Here's a frame rail that meets the outer rim at a slant. It is one side of a welded box that holds a ball joint under a platform's top.

Use the frame's centre as datum, x along the box and y across it. The rail's centreline is at y = -82.5 mm. At x = 425 mm it butts square against a cross tube. At the other end it meets the inner face of the rim, which crosses the rail's centreline at x = 682.7 mm, 30 degrees from square; the rail's side away from the box is the longer one. Both neighbours are 50 mm high and 25 mm wide, with tops flush.

The joint's centre is at x = 525 mm, 36 mm below the top. A sleeve of 18.5 mm diameter and then its screw, with an 18 mm head, are fitted across the box from outside after painting. Allow for 500 N upright at that point. One per platform, 60 a year.

The rim fixes the length and the slant, and the joint fixes the hole. What remains is the section, and I take 50 x 25 x 2 mm tube in S235: it matches the neighbours' height and leaves flush tops to weld.

One end is sawn square, the other at 30 degrees. The rail is 257.7 mm long on its centreline, 265 mm on the side away from the box and 250.5 mm on the other.

A 20 mm hole through both walls, 100 mm from the square end and 36 mm below the top, passes the 18.5 mm sleeve with 0.75 mm all round, and the 18 mm screw head with 1 mm. This is the weakest section, with a modulus of some 2,400 mm³. The moment there is 500 x 100 x 158/258 = 30,600 N mm, or 13 MPa, so the hole needs no reinforcement.

The model, in CadQuery:

```python
"""Front long box side. x runs from the frame's centre; y = 0 is the rail's own centreline (y = -82.5 in the frame), and z = 0 its mid-height, 25 below the top."""

from math import cos, radians, sin, tan
import cadquery as cq

COS30 = cos(radians(30))
AXIS_X, AXIS_Z = 357, 147
CRANK_R, PARKED = 205, 35  # parked, the crank hangs this many degrees below level
KNEE_X, KNEE_Z = AXIS_X + CRANK_R * cos(radians(PARKED)), AXIS_Z - CRANK_R * sin(radians(PARKED))
FORK_TOP, SHIM_T, JAM_NUT_T, ROD_END_H = 172, 3, 8, 64
LINK = FORK_TOP + SHIM_T + JAM_NUT_T + ROD_END_H
BALL_Z = KNEE_Z + LINK
TUBE_W, TUBE_H, TUBE_WALL, TUBE_R = 25, 50, 2, 2.5
BALL_DROP = 36  # top face to the ball's centre
FRAME_TOP = BALL_Z + BALL_DROP
TUBE_Z = FRAME_TOP - TUBE_H / 2
RIM_IN = 550
TRIANGLE_IN, BOX_IN, BOX_HALF = 270, 400, 95
BOX_START = BOX_IN + TUBE_W
BOX_SIDE_Y = BOX_HALF - TUBE_W / 2
ACCESS_D = 20


def half_side(own, other):
    """Half the length of a side of a cut triangle, from its own and its neighbours' distance to the middle."""
    return (other - own / 2) / COS30


def frame_tube(start, end, start_mitre=0, end_mitre=0, access=False):
    """A sawn tube along x; access: the hole through which the top joint's screw goes in."""
    a, b = TUBE_W * tan(radians(start_mitre)), TUBE_W * tan(radians(end_mitre))
    length = end - start + 2 * TUBE_W
    section = cq.Workplane("YZ", origin=(start - TUBE_W, 0, 0))
    bore = (
        section.rect(TUBE_W - 2 * TUBE_WALL, TUBE_H - 2 * TUBE_WALL)
        .extrude(length)
        .edges("|X")
        .fillet(TUBE_R - TUBE_WALL)
    )
    sawn = (
        cq.Workplane("XY")
        .polyline([(start - a, -TUBE_W), (end - b, -TUBE_W), (end + b, TUBE_W), (start + a, TUBE_W)])
        .close()
        .extrude(TUBE_H, both=True)
    )
    tube = (
        section.rect(TUBE_W, TUBE_H)
        .extrude(length)
        .edges("|X")
        .fillet(TUBE_R)
        .cut(bore)
        .intersect(sawn)
    )
    if access:
        tube = tube.cut(
            cq.Workplane("XZ", origin=(KNEE_X, 0, BALL_Z - TUBE_Z))
            .circle(ACCESS_D / 2)
            .extrude(TUBE_W, both=True)
        )
    return tube


TRIANGLE_MID, BOX_MID = TRIANGLE_IN + TUBE_W / 2, BOX_IN + TUBE_W / 2
TRIANGLE_HALF, BOX_END_HALF = half_side(TRIANGLE_MID, BOX_MID), half_side(BOX_MID, TRIANGLE_MID)
LONG_BOX_END, SHORT_BOX_END = (RIM_IN + BOX_SIDE_Y / 2) / COS30, (RIM_IN - BOX_SIDE_Y / 2) / COS30
TUBES = {  # start, end, mitre at the start, mitre at the end, access hole
    "triangle_side": (-TRIANGLE_HALF, TRIANGLE_HALF, 30, -30, False),
    "box_end": (-BOX_END_HALF, BOX_END_HALF, 30, -30, False),
    "middle_box_side": (BOX_START, RIM_IN, 0, 0, True),
    "rear_long_box_side": (BOX_START, LONG_BOX_END, 0, 30, True),
    "rear_short_box_side": (BOX_START, SHORT_BOX_END, 0, 30, True),
    "front_long_box_side": (BOX_START, LONG_BOX_END, 0, -30, True),
    "front_short_box_side": (BOX_START, SHORT_BOX_END, 0, -30, True),
    "diagonal_brace": (TRIANGLE_IN + TUBE_W, RIM_IN / COS30, 0, -30, False),
    "cross_brace": (TRIANGLE_IN + TUBE_W, RIM_IN, 0, 0, False),
}

result = frame_tube(*TUBES["front_long_box_side"])
```
